- Closed end of a spring balancer's housing, between its tube and the eye it hangs from.
- Datum: eye centre, z toward the tube.
- The tube is steel, 220 mm outside and 207 mm inside, and starts at z = 104. The joint is permanent and is made before the springs go in.
- The eye's steel foot, about 183 × 48 mm, sits centrally at z = 80, also permanently.
- Pull through the part: up to 12.5 kN.
- With the springs at their longest, a piston's flat back stands at z = 111. For fitting, two M16 × 130 screws must push it inward from outside against 6.2 kN, at any radius from 45 to 95 mm, clear of the eye's foot.
- Indoors, painted; 60 a year.

Both joints are permanent and steel to steel, so the head is S355, which welds without preheating at this thickness. It is turned from a sawn slice, 28 mm thick over all.

A 206 mm spigot, 4 mm long, centres it in the tube's 207 mm bore and ends 3 mm short of the piston. The rim is 216 mm, so a 2 mm ledge of the tube's end stays bare for the weld. The rim's 1.5 mm chamfer widens the groove to 3.5 mm at its root. Fused to that root and flush with the tube, a ring of weld has a throat of about 2.5 mm and about 1,700 mm², and carries the pull at under 8 MPa.

The two M16 threads go right through on a 156 mm circle, at 45° to the eye. That puts them 55 mm from the eye's middle plane, beyond its 24 mm half thickness, with room for the screw heads. Each takes 3.1 kN over the full thickness.

The part in build123d (millimetres):

```python
"""Balancer head."""

import math
from collections import namedtuple
from build123d import *

def polar(radius, angle):
    return radius * math.cos(math.radians(angle)), radius * math.sin(math.radians(angle))


CUT = Mode.SUBTRACT
MIDDLE = ((0, 0),)
SENSOR_PORT = 9.73  # G1/8
PITCH = {3: 0.5, 4: 0.7, 5: 0.8, 6: 1, 8: 1.25, SENSOR_PORT: 0.907, 10: 1.5, 12: 1.75, 16: 2, 18: 1, 20: 1.5, 24: 3, 30: 2, 45: 1.5, 55: 2, 210: 3}  # ISO 261; fine for sensors, plugs, rod, lock nuts and the balancer's can
CLINCH = {4: (5.4, 7.9, 2), 5: (6.4, 8.7, 2), 6: (8.7, 11, 4)}  # self-clinching nuts: shank, body, height


def level(z, x=0, y=0, way=1):
    """A face that looks up, or down with way = -1."""
    return Plane((x, y, z), (1, 0, 0), (0, 0, way))


def ring(d, count, start=0):
    return tuple(polar(d / 2, start + 360 * k / count) for k in range(count))


def belt(*wheels):
    """The face inside a belt that runs anticlockwise round (u, v, radius); a negative radius is a hollow."""
    touches = []
    for (u0, v0, r0), (u1, v1, r1) in zip(wheels, wheels[1:] + wheels[:1]):
        turn = math.atan2(v1 - v0, u1 - u0) - math.acos((r0 - r1) / math.hypot(u1 - u0, v1 - v0))
        touches.append(math.degrees(turn))
    arcs = []
    for (u, v, r), start, end in zip(wheels, touches[-1:] + touches, touches):
        sweep_by = (end - start) % 360 if r >= 0 else -((start - end) % 360)
        arcs.append([Vector(u, v) + Vector(polar(r, start + sweep_by * t)) for t in (0, 0.5, 1)])
    edges = [Edge.make_three_point_arc(*arc) for arc, wheel in zip(arcs, wheels) if wheel[2]]
    return Face(Wire(edges + [Edge.make_line(a[2], b[0]) for a, b in zip(arcs, arcs[1:] + arcs[:1])]))


def rounded(*corners):
    """The face inside corners (u, v, radius), given anticlockwise."""
    wheels = []
    for before, (u, v, r), after in zip(corners[-1:] + corners, corners, corners[1:] + corners[:1]):
        a, b = (Vector(before[0] - u, before[1] - v)).normalized(), (Vector(after[0] - u, after[1] - v)).normalized()
        centre = Vector(u, v) + (a + b) * (r / abs(a.cross(b).Z))
        wheels.append((centre.X, centre.Y, math.copysign(r, b.cross(a).Z)))
    return belt(*wheels)


def window(u, v, width, height, radius, angle=0):
    """A rectangle with round corners about (u, v)."""
    corners = [(a * width / 2, b * height / 2, radius) for a, b in ((-1, -1), (1, -1), (1, 1), (-1, 1))]
    return Pos(u, v) * Rot(0, 0, angle) * rounded(*corners)


def turned(profile, on=Plane.XY, mode=Mode.ADD):
    """The profile of (radius, height) revolved about a plane's normal."""
    revolve(on * outline(*[(r, 0, z) for r, z in profile]), Axis(on.origin, on.z_dir), mode=mode)


def hoop(inner, outer, start, end, on=Plane.XY, mode=Mode.ADD):
    turned([(inner / 2, start), (outer / 2, start), (outer / 2, end), (inner / 2, end)], on, mode)


def outline(*points):
    return Face(Wire.make_polygon(points))


Cut = namedtuple("Cut", "kind face d depth spots cored lead", defaults=(0, MIDDLE, 0, 0))


def machine(cuts):
    """Takes the machined features out of the piece that is being built."""
    for cut in cuts.values():
        if isinstance(cut.d, tuple):
            tool = Solid.extrude(window(0, 0, *cut.d, 10), (0, 0, cut.depth))
        else:
            r, floor = (CLINCH[cut.d][0] if cut.kind == "nut" else cut.d) / 2, -cut.depth
            if cut.kind in ("face", "spigot"):
                inner = cut.cored / 2 * (cut.kind == "spigot")
                section = [(inner, 0), (r, 0), (r, cut.depth), (inner, cut.depth)]
            else:
                mouth = [(r, -cut.lead), (r + cut.lead, 0)] if cut.lead else [(r, 0)]
                pitch = PITCH[cut.d] if cut.kind == "tap" else 0  # a tap drill goes two pitches deeper
                end = [(0, floor - 2 * pitch), (r - pitch / 2, floor - 2 * pitch), (r - pitch / 2, floor)] if pitch else [(0, floor)]
                section = [*end, (r, floor), *mouth, (0, 0)]
            tool = Solid.revolve(outline(*[(u, 0, z) for u, z in section]), 360, Axis.Z)
        add([place * tool for place in seats(cut)], mode=CUT)


def seats(cut, above=0, frame=Location()):
    """The places of a feature's spots, at a height over its face."""
    return [frame * cut.face.location * Pos(u, v, above) for u, v in cut.spots]


Turning = namedtuple("Turning", "start outside inside threads edge grooves", defaults=((), (), 0.8, ()))


def contour(piece, inside=False):
    """The (radius, z) along the outside or the bore of a turned piece, with a lead-in on every edge that stands out."""
    steps, way = (piece.inside, -1) if inside else (piece.outside, 1)
    points, start = [], piece.start
    for k, (d, end) in enumerate(steps):
        first = d and (k == 0 or way * steps[k - 1][0] < way * d)
        last = d and (k == len(steps) - 1 or way * steps[k + 1][0] < way * d)
        points += [(d / 2 - way * piece.edge, start), (d / 2, start + piece.edge)] if first else [(d / 2, start)]
        points += [(d / 2, end - piece.edge), (d / 2 - way * piece.edge, end)] if last else [(d / 2, end)]
        start = end
    return points


def relief(thread):
    """The diameter and the two ends of a thread's relief groove."""
    d, tip, shoulder, *wide = thread
    return d - 1.5 * PITCH[d], *sorted((shoulder, shoulder + math.copysign(max([2 * PITCH[d], *wide]), tip - shoulder)))


BALANCER_ENDS = (104, 770)
LUG_FOOT = 80
HEAD = Turning(LUG_FOOT, ((200, LUG_FOOT + 8), (216, BALANCER_ENDS[0]), (206, BALANCER_ENDS[0] + 4)), edge=1.5)
HEAD_CUTS = {"jacks": Cut("tap", level(LUG_FOOT, way=-1), 16, 32, ring(156, 2, 45))}
piece = HEAD
cuts = HEAD_CUTS

with BuildPart() as part:
    outside = contour(piece)
    turned(outside + (contour(piece, True) or [(0, piece.start), (0, outside[-1][1])])[::-1])
    for thread in piece.threads:
        d, low, high = relief(thread)
        hoop(d, thread[0], low, high, mode=CUT)
    for d, z, wide in piece.grooves:
        hoop(d, max(piece.outside)[0], z - wide / 2, z + wide / 2, mode=CUT)
    machine(cuts or {})

result = part.part
```
